- One of two equal plates, 26 mm apart, that hang a tool rotator from a manipulator's wrist.
- Datum: wrist pivot; x toward the machine, z up.
- At the pivot: a 45 mm boss joins the plates.
- At (15, 123): a 20 mm pin for the link that tilts the wrist, with an M6 locking screw at (−2, 98).
- The rotator's housing is an upright steel cylinder with its axis at x = −92. It is 84 mm in diameter from z = 8 to 50, and 80 mm from there to z = 136.
- Two cable clips need M4 threads at (−48, 77) and (−48, 55).
- The pair turns between arm plates 60 mm apart.
- Loads: 1 kNm tilting, 270 Nm about the housing's axis.
- 40 a year.

The edge that meets the housing is the part that needs care. The plate's inner face is 13 mm off the housing's centre plane. There the 80 mm cylinder begins at x = −54.2 and the 84 mm band at x = −52.1. The edge has a step to match, so it seats on both diameters with 0.1 mm to spare.

The plate is 10 mm thick. Because the cylinder curves away, its outer face stands about 5 mm off the housing, which makes a ready groove for the weld. The joint is 108 mm high. With 5 mm welds on both plates, 1 kNm gives about 51 MPa.

Round the boss the outline has a 30 mm radius, and round the link pin 22 mm. Over both plates the pair is 46 mm wide, leaving 7 mm on each side to the arm plates.

It is laser-cut S355, with small holes tapped and the pin hole bored after welding.

The part in OpenSCAD (millimetres):

```openscad
// Wrist cheek, drawn flat from the wrist pivot: y here is the brief's z, and the thickness runs along z.

$fn = 96;

ROTATOR_AHEAD = 92;  // of the wrist pin
WELD_PLAY = 0.3;  // a boss or spigot in its cut hole
BOSS_D = 45;  // around the wrist pin's bush
FLAG_OFF = 20;
FLAG_ANGLE = -125;
WRIST_EYE = [15, 123];  // from the wrist pin
EYE_PIN = 20;
FORK_T = 10;  // the plate's thickness
FORK_GAP = 26;  // the gap between the two plates
HOUSING_D = 80;
BAND_D = 84;
BAND_TOP = 50;

function back_edge(d) = 0.1 - ROTATOR_AHEAD + sqrt(pow(d / 2, 2) - pow(FORK_GAP / 2, 2));

WRIST_BACK = back_edge(HOUSING_D);
WRIST_STEP = back_edge(BAND_D);
STEP_IN = WRIST_STEP - WRIST_BACK;
STEP_FOOT = 10;
LEAD_CLIPS = [[-48, 77], [-48, 55]];
eps = 1;

module outline() {
    difference() {
        hull() {
            circle(r = 30);
            translate(WRIST_EYE) circle(r = 22);
            polygon([
                [WRIST_BACK, 118],
                [WRIST_BACK, BAND_TOP + 3],
                [WRIST_STEP, STEP_FOOT],
                [WRIST_BACK + 16, -6]
            ]);
        }
        // the step that clears the band
        polygon([
            [WRIST_STEP, BAND_TOP + 1],
            [WRIST_BACK - STEP_IN, BAND_TOP + 5],
            [WRIST_BACK - STEP_IN, STEP_FOOT - eps],
            [WRIST_STEP, STEP_FOOT - eps]
        ]);
    }
}

// The tapped hole for the flag of the headed pin at this place.
module flag_hole(at, pin, angle) {
    translate(at) rotate(angle) translate([pin / 2 + FLAG_OFF, 0]) circle(d = 6);
}

linear_extrude(height = FORK_T)
    difference() {
        outline();
        circle(d = BOSS_D + WELD_PLAY);
        translate(WRIST_EYE) circle(d = EYE_PIN);
        flag_hole(WRIST_EYE, EYE_PIN, FLAG_ANGLE);
        for (p = LEAD_CLIPS) translate(p) circle(d = 4);
    }
```
